This piece joins a 2 kg pan-tilt camera dome to a socket under a tray; 50 a year, indoors. Depths are from the tray's underside. The socket is 40 mm in bore from its roof at 6 mm down to 30 mm; two 4 mm pins, 18.5 mm deep, leave 34 mm between their tips, and an M5 cone screw enters at 19 mm, square to the pins. From below comes the dome's hollow spindle, 24.95 mm in diameter, up to 30 mm, with a 21 mm groove at 39 mm that takes three M5 screws. A spun cover closes against the neck at 48 mm with three M3 screws on a 44 mm circle. A lead with a 10 mm plug passes through the middle.

Everything here is round about one axis, so the neck is turned from 6061 bar. The top is a 39.9 mm spigot with a 5.2 mm groove, 33 mm in diameter, centred at 19 mm. Two flats 33.4 mm apart open the land above the groove, so the spigot slides up past the pins; a quarter turn then hangs that land on them. A drilled and countersunk dimple in the groove takes the cone screw, which locks the dome and always sets it at the same angle.

Below the socket the body widens to 56 mm. That gives the three radial M5 threads about 15 mm of metal round the spindle, and room for M3 threads 8 mm deep in the lower face. The spindle's 25 mm bore ends at a step 29 mm deep, 1 mm clear of the spindle's end. Above it the bore is 20 mm, which passes the plug with plenty to spare.

CAD program (FreeCAD, mm):

```python
"""Neck. Its flats pass the socket's pins, and a quarter turn hangs it on them by the groove; a cone screw in the dimple then locks and clocks it."""

import math
import FreeCAD as App
import Part
from FreeCAD import Vector

PITCH = {2: 0.4, 3: 0.5, 4: 0.7, 5: 0.8, 6: 1.0, 8: 1.25}
FLANGE_T = 7
ADAPTOR_L = 30
SOCKET_D = 40
ADAPTOR_SCREW_Z, ADAPTOR_SCREW_TURN, NECK_SCREW_Z, NECK_SCREW_TURN = -19, 222, -39, 247
NECK_D, NECK_LOW, NECK_BORE, NECK_GROOVE, BELL_PCD, BELL_THREAD = 56, -48, 20, 33, 44, 8
BAYONET_FLATS = 33.4
DIMPLE = (2, 2, 3.5)
STEM_D = 25
O, X, Z = Vector(0, 0, 0), Vector(1, 0, 0), Vector(0, 0, 1)


def polar(radius, degrees):
    return radius * math.cos(math.radians(degrees)), radius * math.sin(math.radians(degrees))


def half_section(*points):
    """Half the section of a round piece, from (diameter, z), ready to revolve about z."""
    corners = [Vector(d / 2, 0, z) for d, z in points]
    return Part.Face(Part.makePolygon(corners + corners[:1]))


def tap_drill(d):
    return round(d - PITCH[d], 1)


def drilled_depth(d, depth):
    return depth + 3 * PITCH[d]


def tapped(d, depth):
    """A blind thread below z = 0, with its tap drill running three pitches on."""
    core, floor = tap_drill(d), -drilled_depth(d, depth)
    return half_section((0, 0), (d, 0), (d, -depth), (core, -depth), (core, floor), (0, floor - 0.3 * core)).revolve(O, Z, 360)


def dimple():
    """For a cone-point set screw, below z = 0."""
    d, depth, mouth = DIMPLE
    return half_section((0, 0.5), (mouth + 1, 0.5), (d, (d - mouth) / 2), (d, -depth), (0, -depth - 0.3 * d)).revolve(O, Z, 360)


def radial(radius, turn, z):
    """A place whose z points outwards."""
    x, y = polar(1, turn)
    return App.Placement(Vector(radius * x, radius * y, z), App.Rotation(Z, Vector(x, y, 0)))


def thirds(first):
    return [first + 120 * k for k in range(3)]


GROOVE_W = 5.2
BELL_HOLES = [polar(BELL_PCD / 2, turn + 60) for turn in thirds(NECK_SCREW_TURN)]

spigot, low, high = SOCKET_D - 0.1, ADAPTOR_SCREW_Z - GROOVE_W / 2, ADAPTOR_SCREW_Z + GROOVE_W / 2
neck = half_section((NECK_BORE, -FLANGE_T), (spigot - 2, -FLANGE_T), (spigot, -FLANGE_T - 1), (spigot, high), (NECK_GROOVE, high), (NECK_GROOVE, low), (spigot, low),
                    (spigot, -ADAPTOR_L), (NECK_D - 4, -ADAPTOR_L), (NECK_D, -ADAPTOR_L - 2), (NECK_D, NECK_LOW), (STEM_D + 1, NECK_LOW), (STEM_D, NECK_LOW + 0.5),
                    (STEM_D, -ADAPTOR_L + 1), (NECK_BORE, -ADAPTOR_L + 1)).revolve(O, Z, 360)

flat = Part.makeBox(5, SOCKET_D, ADAPTOR_L, Vector(BAYONET_FLATS / 2, -SOCKET_D / 2, ADAPTOR_SCREW_Z))
for turn in (0, 180):
    neck = neck.cut(flat.rotated(O, Z, ADAPTOR_SCREW_TURN + turn))

neck = neck.cut(dimple().transformed(radial(NECK_GROOVE / 2, ADAPTOR_SCREW_TURN, ADAPTOR_SCREW_Z).toMatrix()))

screw_hole = Part.makeCylinder(5 / 2, 18, Vector(0, 0, -18))
for turn in thirds(NECK_SCREW_TURN):
    neck = neck.cut(screw_hole.transformed(radial(NECK_D / 2 + 1, turn, NECK_SCREW_Z).toMatrix()))

bell_hole = tapped(3, BELL_THREAD).rotated(O, X, 180)
for x, y in BELL_HOLES:
    neck = neck.cut(bell_hole.translated(Vector(x, y, NECK_LOW)))

result = neck.removeSplitter()
Part.show(result)
```
